Front facing for the temperature controller of a soldering iron. It gives the metal case a dark, wipeable face around the display and controls. A machine has two controllers, so 600 are needed a year.

Datum: bottom middle of the case's front; x right, z up, in mm.

- Case front: 116 wide and 333 high. Its metal is flat from x −55 to 55 and from z 6 to 327; around that lie bends, notches and the edges of the lid, which comes off.
- Display: 38 × 19, centred on z 246, standing 0.5 proud of the case front. It should end up below the facing's surface.
- Three round keys, 13 across, in holes of 14 in the case, at x −20, 0 and 20, z 216, standing 4 proud. They must move freely.
- Rocker switch: centred on x 33, z 121. Its flange, 25.2 wide and 31.2 high, must clamp on the case's metal.
- Wiped with mild cleaner; no load.

The case already gives strength, so the facing can be thin. Black acrylic, 1 mm thick, puts its surface 0.5 mm above the display and still leaves the keys 3 mm proud. It is laser-cut, which makes outline and openings in one pass with no tool to pay for, and is glued on.

The sheet is 113 × 329 mm. That leaves a border of 1.5 mm at the sides and 2 mm at top and bottom. Its edge reaches past the flat metal, by 1.5 mm at the sides and up to 4 mm at top and bottom, so the glue stays 4 mm inside the edge. There it has flat metal under it and cannot stick the lid to the sheet.

The display's opening is 38.6 × 19.6 mm and the key holes are 13.6 mm, so each has 0.3 mm all round. Placed by eye, the sheet could sit that far off and rub a key, so two stepped plugs centre it while it is glued, one on the case's left key hole and one on its rocker hole of 22 × 28 mm. These are 109 mm apart, so the sheet cannot turn far enough to get under the rocker's flange. The rocker's opening is 26 × 32 mm, 0.4 mm clear of the flange on every side. The switch then clamps on metal, and does not press on the brittle sheet.

The part in FreeCAD (millimetres):

```python
"""Fascia."""

import FreeCAD as App
import Part
from FreeCAD import Vector

BACK = Vector(0, 1, 0)
ROCKER_HOLE = (28, 22)
CASE_W = 116
CASE_H = 333
FASCIA_T, DISPLAY, DISPLAY_Z, KEY_D, KEY_Z, KEY_PITCH, CASE_ROCKER = 1, (38, 19), 246, 13, 216, 20, (33, 121)


def window(size, at, start, end, r=1):
    """A rectangle with round corners, through from start to end."""
    width, height = size
    x, z = at
    box = Part.makeBox(width, end - start, height, Vector(x - width / 2, start, z - height / 2))
    corners = [e for e in box.Edges if abs(e.Vertexes[0].Y - e.Vertexes[1].Y) > 1e-6]
    return box.makeFillet(r, corners)


def boss(way, points, d, length):
    """A cylinder from each point along way."""
    return [Part.makeCylinder(d / 2, length, Vector(*p), way) for p in points]


def front_openings(start, end, play, rocker):
    display = window((DISPLAY[0] + play, DISPLAY[1] + play), (0, DISPLAY_Z), start, end, 0.5)
    switch = window(rocker, CASE_ROCKER, start, end, 0.5)
    keys = boss(BACK, [(k * KEY_PITCH, start, KEY_Z) for k in (-1, 0, 1)], KEY_D + play, end - start)
    return [display, switch] + keys


def make_fascia():
    fascia = window((CASE_W - 3, CASE_H - 4), (0, CASE_H / 2), -FASCIA_T, 0, 1)
    for opening in front_openings(-FASCIA_T, 0, 0.6, (ROCKER_HOLE[1] + 4, ROCKER_HOLE[0] + 4)):
        fascia = fascia.cut(opening)
    return fascia


result = make_fascia()
Part.show(result)
```
